We need the middle length of the frame round a drone's top opening. Two snap-on lids close on it, and rain must stay out. Datum: centreline, y aft from the wing's leading edge, z up from the ground.

- It runs from y = 16 to 374 and meets similar frames at both ends.
- The opening's half width is 52 at y = 16, 46 at 70 and 40 at 388. Shell and lids are 1.2 mm thick and flush outside.
- The roof's ridge is at z = 254 at y = 20, 245 at 140 and 230 at 330. The fuselage's half width there is 74, 69 and 57, at z = 178, and its section above that is a superellipse of power 3 to 3.7.
- The lids meet at y = 125, with a finger slot there, 30 across by 20 long.
- A foam seal 3 wide is squeezed to 1 mm under the lids.
- Lid hooks, 8 wide, come down at y = 102 and 148, about 40 mm from the centreline, and catch 20 mm below the shell's inside. Each pair holds about 17 N.
- Wing frames stand at x = ±47.5 to ±50.5, from y = 54 to 178, right up to the roof.

Build rate: 60 aircraft a year, one each.

One piece has to seal, locate and latch two lids on a curved roof. Sintered PA12 gives lands, catches and finger well together without tooling.

The frame reaches 4 mm under the shell, where it is bonded, and 5 mm under the lids. That leaves a land wide enough for the 3 mm foam. The land lies 2.2 mm below the outer skin line, which is the lid plus the squeezed seal, and is 1.2 mm thick.

At the joint between the lids a bridge 10 mm wide carries the seal across. Under the finger slot it widens into a closed well, 32 × 27 mm and 14 mm deep. A fingertip gets under either lid there, and rain that enters the slot stays in the well.

Solid blocks 12 mm long give the hooks an edge to catch under. Between y = 54 and 178 the outer flange is trimmed at x = 47.4, because the wing frames stand there. That leaves at most 3.4 mm under the shell, and from y = 54 to 58 the part stops up to 0.5 mm short of the opening's edge. Left open, this joint would let rain in the gap round the lids run down between the part and the wing frame, outside the seal. So a 3 mm bead of elastic sealant closes it from below on both sides, from y = 50 to 90 and round the wing frame's front end. It is laid through the opening once the shell is on, and before the wing's main tube is pushed through the frames close below.

CAD program (FreeCAD, mm):

```python
"""Middle coaming."""

import math
import FreeCAD as App
import Part
from FreeCAD import Vector

POD_WALL = 1.2
BOND, SKIN_BOND, SEAM = 0.1, 0.18, 0.5  # glue line, glue line on a skin, gap at a seam
DRAFT = 1.5
PLY = 3
PARTING, BELLY, RING_Y = 178, 116, 545
POD = [(*row, PARTING) for row in (
    (-368, 4, 174, 182, 2.2, 2.2), (-365, 17, 164, 191, 2.3, 2.4), (-356, 32, 153, 200, 2.4, 2.7), (-340, 46, 141, 209, 2.5, 3),
    (-315, 59, 130, 219, 2.6, 3.4), (-280, 68, 121, 230, 2.7, 3.9), (-230, 74, 117, 241, 2.8, 4.5), (-170, 75, BELLY, 249, 2.8, 5),
    (-70, 75, BELLY, 254, 3, 5), (20, 74, BELLY, 254, 3.3, 5), (80, 72, BELLY, 251, 3.7, 5), (140, 69, BELLY, 245, 3.7, 5),
    (250, 62, BELLY, 236, 3.4, 5), (330, 57, BELLY, 230, 3.1, 5), (450, 49, 130, 222, 2.9, 3.6), (RING_Y, 43, 145, 216, 2.8, 2.8))]
OPENING = [(21, -355, 45), (53, -320, 95), (63, -275, 170), (63, -80, 500), (46, 70, 300), (40, 388, 600), (32, 536, 7)]  # corners in plan: x, y, radius
HATCH_JOINT = 125
FINGER_DISH = (32, 27, 14)  # closed well under the slot, in which a fingertip gets under either lid
LAND, FLANGE, SEAL = 5, 4, (3, 1)  # of the coaming: under the lids, under the shell; its foam tape as squeezed
COAMING_DEPTH, COAMING_JOINTS = 2 * POD_WALL + SEAL[1], (16, 374)
CANOPY_BOWS, HATCH_BOWS = (-340, -130, 102), (148, 378)
HOOK_DROP = 20
CATCH = (14, 12)
DECK_Z = PARTING + PLY / 2
FRAME_X, FRAME_FROM, FRAME_TO = 49, 54, 178


def even(rows, count):
    """Rows at even steps, on curves that pass through the given ones and never overshoot them."""
    steps = [math.hypot(b[0] - a[0], max(abs(v - u) for u, v in zip(a[1:4], b[1:4]))) for a, b in zip(rows, rows[1:])]
    rates = [[(v - u) / h for u, v in zip(a, b)] for a, b, h in zip(rows, rows[1:], steps)]
    slopes = [rates[0], *([2 * p * q / (p + q) if p * q > 0 else 0 for p, q in zip(a, b)] for a, b in zip(rates, rates[1:])), rates[-1]]
    out = []
    for i in range(count):
        s, k = i * sum(steps) / (count - 1), 0
        while k < len(steps) - 1 and s > steps[k]:
            s, k = s - steps[k], k + 1
        t, h = s / steps[k], steps[k]
        out.append([(1 + 2 * t) * (1 - t) ** 2 * a + t * (1 - t) ** 2 * h * p + t * t * (3 - 2 * t) * b + t * t * (t - 1) * h * q
                    for a, b, p, q in zip(rows[k], rows[k + 1], slopes[k], slopes[k + 1])])
    return out


def sunk(rows, wall):
    """The rows of the room inside a wall."""
    out = []
    for k, (y, half, z0, z1, above, below, mid) in enumerate(rows):
        a, b = rows[max(k - 1, 0)], rows[min(k + 1, len(rows) - 1)]
        leans = [math.atan2(way * (b[i] - a[i]), b[0] - a[0]) for i, way in ((1, 1), (2, -1), (3, 1))]
        back = math.sin(sum(leans) / 3)
        side, low, high = (wall * (1 - back * math.sin(t)) / math.cos(t) for t in leans)
        fuller = [-1 / math.log2((size * 0.5 ** (1 / power) - inset / math.sqrt(2)) / (size - inset))  # keeps the wall even round the shoulders
                  for power, size, inset in ((above, half + z1 - mid, side + high), (below, half + mid - z0, side + low))]
        out.append((y + wall * back, half - side, z0 + low, z1 - high, *fuller, mid))
    return out


def between(rows, at):
    """The row whose first number is at."""
    k = min(max(sum(r[0] <= at for r in rows), 1), len(rows) - 1)
    t = (at - rows[k - 1][0]) / (rows[k][0] - rows[k - 1][0])
    return [a + (b - a) * t for a, b in zip(rows[k - 1], rows[k])]


def spline(points, start, end):
    """A cubic spline through points at whole parameters, with the given derivatives at its ends."""
    last = len(points) - 1
    parts, shares = [start], [0.0]
    for i in range(1, last):
        share = 1 / (4 - shares[-1])
        parts.append(((points[i + 1] - points[i - 1]) * 3 - parts[-1]) * share)
        shares.append(share)
    slopes = [end]
    for part, share in zip(parts[::-1], shares[::-1]):
        slopes = [part - slopes[0] * share, *slopes]
    poles = [points[0], points[0] + start * (1 / 3)]
    for i in range(1, last):
        poles.append((points[i] + slopes[i] * (1 / 3)) * 2 - (points[i + 1] - slopes[i + 1] * (1 / 3)))
    poles += [points[-1] - end * (1 / 3), points[-1]]
    curve = Part.BSplineCurve()
    curve.buildFromPolesMultsKnots(poles, [4] + [1] * (last - 1) + [4], [float(i) for i in range(last + 1)], False, 3)
    return curve.toShape()


def oval(row):
    """A fuselage section; both halves lean in from the widest line by the draft."""
    y, half, z0, z1, above, below, mid = row
    edges, turns = [], [k * math.pi / 400 for k in range(401)]
    for high, power in ((z1 - mid, above), (z0 - mid, below)):
        lean = math.tan(math.radians(DRAFT)) * abs(high)
        rise = [math.sin(t) ** (2 / power) if 0 < k < 400 else 0 for k, t in enumerate(turns)]
        fine = [Vector((half - lean * r) * math.copysign(abs(math.cos(t)) ** (2 / power), math.cos(t)), y, mid + high * r) for t, r in zip(turns, rise)]
        run = [0.0]
        for a, b in zip(fine, fine[1:]):
            run.append(run[-1] + (b - a).Length)
        points, i = [fine[0]], 0
        for k in range(1, 16):
            s = run[-1] * k / 16
            while run[i + 1] <= s:
                i += 1
            points.append(fine[i] + (fine[i + 1] - fine[i]) * ((s - run[i]) / (run[i + 1] - run[i])))
        points.append(fine[-1])
        ways = [Vector(-lean, 0, way * high).normalize() * (run[-1] / 16) for way in (1, -1)]
        edges.append(spline(points, *ways))
    return Part.Wire(edges)


def pod_rows(wall, count):
    return sunk(even(POD, count), wall)


def pod(wall):
    """The room inside a wall of the fuselage; it runs out past the fuselage's rear end."""
    rows = pod_rows(wall, 64)
    rows[-1] = between(rows, RING_Y + 1)
    return Part.makeLoft([oval(row) for row in rows], True, False, False, 8)


def room_row(y):
    """The section that frames may fill at y."""
    return between(pod_rows(POD_WALL + SKIN_BOND, 400), y)


def half_width(row, z):
    y, half, z0, z1, above, below, mid = row
    high, power = (z1 - mid, above) if z > mid else (z0 - mid, below)
    rise = min((z - mid) / high, 1)
    return (half - math.tan(math.radians(DRAFT)) * abs(z - mid)) * (1 - rise ** power) ** (1 / power)


def height(row, x):
    """The top of a section at x."""
    low, high = row[6], row[3]
    while high - low > 0.005:
        z = (low + high) / 2
        low, high = (z, high) if half_width(row, z) > x else (low, z)
    return low


def hatch_outline(inset=0.0):
    """The opening in plan, as a face at the deck's height."""
    corners = [(Vector(x, y, DECK_Z), radius) for x, y, radius in OPENING]
    corners += [(Vector(-x, y, DECK_Z), radius) for x, y, radius in OPENING[::-1]]
    arcs = []
    for k, (corner, radius) in enumerate(corners):
        a = (corner - corners[k - 1][0]).normalize()
        b = (corners[(k + 1) % len(corners)][0] - corner).normalize()
        turn = math.atan2(a.x * b.y - a.y * b.x, a.x * b.x + a.y * b.y)
        bend = math.copysign(radius, turn)  # negative where the outline is hollow
        first, last = Vector(-a.y, a.x, 0), Vector(-b.y, b.x, 0)
        middle = (first + last).normalize()
        centre = corner - a * (radius * math.tan(abs(turn) / 2)) + first * bend
        arcs.append([centre - n * (bend - inset) for n in (first, middle, last)])
    edges = []
    for arc, following in zip(arcs, arcs[1:] + arcs[:1]):
        edges += [Part.Arc(*arc).toShape(), Part.makeLine(arc[2], following[0])]
    return Part.Face(Part.Wire(edges))


def opening_half(y):
    """Half the width between the coaming's lands."""
    line = Part.makeLine(Vector(0, y, DECK_Z), Vector(100, y, DECK_Z))
    return max(v.X for v in line.common(hatch_outline(LAND)).Vertexes)


def finger_well(wall, bottom, tall=30):
    length, width = FINGER_DISH[0] + 2 * wall, FINGER_DISH[1] + 2 * wall
    well = Part.makeBox(length, width, tall, Vector(-length / 2, HATCH_JOINT - width / 2, bottom))
    return well.makeFillet(6 + wall, [e for e in well.Edges if e.BoundBox.ZLength > 1])


def lands(outside, inside, start, end):
    """A band round the opening between two insets, and a bridge under the hatch's joint, round the finger dish."""
    up = Vector(0, 0, 100)
    band = hatch_outline(outside).extrude(up).cut(hatch_outline(inside).extrude(up))
    band = band.common(Part.makeBox(200, end - start - BOND, 300, Vector(-100, start + BOND / 2, 0)))
    width = 2 * opening_half(HATCH_JOINT) + LAND
    bridge = Part.makeBox(width, 2 * inside, 100, Vector(-width / 2, HATCH_JOINT - inside, DECK_Z))
    return band.multiFuse([bridge, finger_well(inside, DECK_Z, 100)]).removeSplitter()


def hook_place(y):
    """x of the face that a lid's hook slides down, and z of the edge that it catches under."""
    x = min(opening_half(y + way * CATCH[1] / 2) for way in (-1, 1)) - BOND
    return x, height(room_row(y), x) - HOOK_DROP


def lid_rebate():
    """The room that the lids and their seal take."""
    return hatch_outline().extrude(Vector(0, 0, 100)).cut(pod(POD_WALL + SEAL[1]))


def coaming_length(start, end):
    # Bonded under the rim of the opening; the lids lie on its lands and hook under its catches
    frame = lands(-FLANGE, LAND, start, end).cut(pod(COAMING_DEPTH))
    dish_z = room_row(HATCH_JOINT)[3] - FINGER_DISH[2]
    added = [finger_well(POD_WALL, dish_z - POD_WALL)]
    for y in (CANOPY_BOWS[-1], HATCH_BOWS[0]):
        x, z = hook_place(y)
        for left in (x, -x - CATCH[0]):
            added.append(Part.makeBox(*CATCH, 30, Vector(left, y - CATCH[1] / 2, z)))
    frame = frame.multiFuse(added).removeSplitter()
    frame = frame.common(pod(POD_WALL + SKIN_BOND))
    frame = frame.cut(lid_rebate())
    frame = frame.cut(finger_well(0, dish_z))
    inner = FRAME_X - PLY / 2 - BOND
    for left in (inner, -inner - 20):
        # wing frames; a bead of sealant closes the joint at their front
        frame = frame.cut(Part.makeBox(20, FRAME_TO - FRAME_FROM + 2 * SEAM, 100, Vector(left, FRAME_FROM - SEAM, DECK_Z)))
    return frame.removeSplitter()


result = coaming_length(*COAMING_JOINTS)
Part.show(result)
```
